One lug couples the piston shaft of a slit valve to the yoke that moves both gate rods. It should pivot on its bolt, so that small errors of line do not load the piston.

Datum: the axis of the coupling bolt, 7.96 mm in diameter. The bolt crosses a slot through the yoke, 26 mm wide and 16 mm high. A washer, 16 mm across and 1.6 mm thick, lies on each side of the lug in that height. The yoke reaches 10 mm either side of the datum.

The shaft comes in at right angles to the bolt. It has an M8 thread that ends 15 mm from the datum and starts 32.3 mm from it. A 4 mm lock nut tightens against the lug. Turning the shaft in the lug sets the gate's position, so leave some thread for that.

The largest force is 1,285 N, along the shaft, reversing with every stroke. Air side, 5 to 60 °C. We build 400 valves a year.

A plain block with two holes does this job, so I saw it from 304 flat bar, then drill, ream and tap it.

It is 12 mm thick. With both washers that makes 15.2 mm in the 16 mm slot, which leaves 0.8 mm for free movement. The width of 16 mm matches the washers and leaves 5 mm on each side in the slot for the lug to swing.

The eye is 8 mm, a running fit on the bolt, with 4 mm of metal round its sides and end. Its net section is the weakest: 1,285 N / (8 × 12 mm²) is about 13 MPa, so the reversing load is no concern.

The threaded face lies 26 mm from the eye. The shaft then engages 11 mm of a 14 mm thread, and about 2.3 mm of its own thread stays free in front of the lock nut. The shaft can thus be screwed in or out to set the gate. The total length is 34 mm.

The part in OpenSCAD (millimetres):

```openscad
// Lug. The origin is the middle of the threaded face; the brief's datum, the bolt's axis, runs along z at x = LUG_EYE.

$fn = 96;

PITCH = [[2, 0.4], [3, 0.5], [5, 0.8], [6, 1], [8, 1.25]];
CORE = [[2, 1.6], [3, 2.5], [5, 4.2], [6, 5], [8, 6.8]];
LUG_L = 34;
LUG_W = 16;
LUG_T = 12;
LUG_EYE = 26;
LUG_THREAD = 14;
BOLT_D = 8;
eps = 0.01;

function drilled_depth(d, thread) = thread + 2 * lookup(d, PITCH);

// Cutter for a tapped hole, down from the origin along -z
module tapped(d, thread) {
    depth = drilled_depth(d, thread);
    translate([0, 0, -depth])
        cylinder(d = lookup(d, CORE), h = depth + eps);
    translate([0, 0, -thread])
        cylinder(d = d, h = thread + eps);
}

module lug() {
    difference() {
        translate([0, -LUG_W / 2, -LUG_T / 2])
            cube([LUG_L, LUG_W, LUG_T]);
        translate([LUG_EYE, 0, 0])
            cylinder(d = BOLT_D, h = LUG_T + 2 * eps, center = true);
        rotate([0, -90, 0])
            tapped(8, LUG_THREAD);
    }
}

lug();
```
